In a robot wrist, two parallel shafts are each driven 2.5 times slower by a 20-tooth pinion of module 0.8, with 28 mm between centres. Measured from the housing's floor, one pinion's teeth span 3 to 15 mm and the other's 18 to 30 mm, while both driven shafts are 10.005 mm thick, end at 29 mm and carry a 3 × 3 × 8 mm key centred at 16.5 mm; each wheel turns in a 45 mm round pocket above screw heads 2.8 mm high. The peak torque is 5.6 Nm at the wheel, in grease, the two gears together may have 0.04 mm of play, the works cannot grind teeth, and 2,400 wheels are needed a year.

The ratio asks for 50 teeth, so the wheel is 41.6 mm over its tips and clears the 45 mm pocket. The question is whether two shafts need two different wheels. They don't: I put 10 mm of teeth at one end of a 25 mm hub. One way round the teeth stand at 4 to 14 mm, the other way at 19 to 29 mm, each within its pinion.

At 5.6 Nm the teeth carry 280 N, which gives a contact stress of about 740 MPa. That is high for tempered steel, so I use case-hardened 16MnCr5.

As nobody can grind the teeth afterwards, they are hobbed 0.02 mm thin, half the allowed play, and the bore is ground after hardening.

The bore is 9.995 mm, 0.01 mm tight on the shaft. A bore of 9.98 mm would be 0.025 mm tight, which is too much to shrink on: the wheel would have to be about 220 °C hotter than the shaft before it slips over, and its hard case softens above about 180 °C. At 0.01 mm tight, a wheel warmed to 170 °C goes on with 0.007 mm to spare, and the fit alone still holds over 20 Nm. A broached keyway backs up the press fit. The 18 mm hub leaves 2.6 mm of steel over it.

The model, in CadQuery:

```python
"""Spur wheel. z = 0 is its toothed end, which stands 4 mm above the housing's floor on one shaft and, turned over, 29 mm above it on the other."""

import math
import cadquery as cq

MODULE, COUNT = 0.8, 50
THIN = 0.02  # its share of the backlash
TOOTH_WIDTH = 10
HUB, LENGTH = 18, 25
BORE = 9.995  # 0.01 tight on its shaft, to shrink on at 170 degrees C
EDGE = 0.3
SHAFT = 10
KEY_WIDTH, KEY_HEIGHT, KEY_SUNK = 3, 3, 1.8  # DIN 6885 A


def polar(radius, angle):
    return radius * math.cos(math.radians(angle)), radius * math.sin(math.radians(angle))


def half_tooth(module, count, radius, thin):
    """Half the angle that a 20 degree involute tooth spans at a radius."""
    pressure = math.radians(20)
    roll = math.acos(module * count / 2 * math.cos(pressure) / radius)
    return math.degrees((math.pi / 2 - thin / module) / count + math.tan(pressure) - pressure - math.tan(roll) + roll)


def tooth_gaps():
    """The ring that leaves involute teeth when cut from a blank; one tooth stands on +x."""
    pitch = MODULE * COUNT / 2
    root, top = pitch - 1.25 * MODULE, pitch + 1.1 * MODULE
    between = 0.55 * root + 0.45 * top

    def at(radius, side, middle):
        return polar(radius, middle + side * half_tooth(MODULE, COUNT, radius, THIN))

    gaps = cq.Workplane("XY").circle(top + 1).moveTo(*at(root, -1, 0))
    for k in range(COUNT):
        middle = 360 * k / COUNT
        gaps = (
            gaps.threePointArc(at(between, -1, middle), at(top, -1, middle))
            .lineTo(*at(top, 1, middle))
            .threePointArc(at(between, 1, middle), at(root, 1, middle))
            .lineTo(*at(root, -1, middle + 360 / COUNT))
        )
    return gaps.close().extrude(TOOTH_WIDTH)


# A turned blank with lead-in chamfers on its hub and bore
blank = (
    cq.Workplane("XY")
    .circle(MODULE * (COUNT + 2) / 2)
    .extrude(TOOTH_WIDTH)
    .faces(">Z")
    .workplane()
    .circle(HUB / 2)
    .extrude(LENGTH - TOOTH_WIDTH)
    .faces(">Z")
    .workplane()
    .hole(BORE)
    .faces(">Z")
    .edges()
    .chamfer(EDGE)
    .faces("<Z")
    .edges(cq.selectors.RadiusNthSelector(0))
    .chamfer(EDGE)
)

# The keyway through the hub, on its +x side
keyway_top = SHAFT / 2 + KEY_HEIGHT - KEY_SUNK + 0.2
keyway = cq.Workplane("XY").box(keyway_top, KEY_WIDTH, LENGTH, centered=(False, True, False))

result = blank.cut(keyway).cut(tooth_gaps())
```
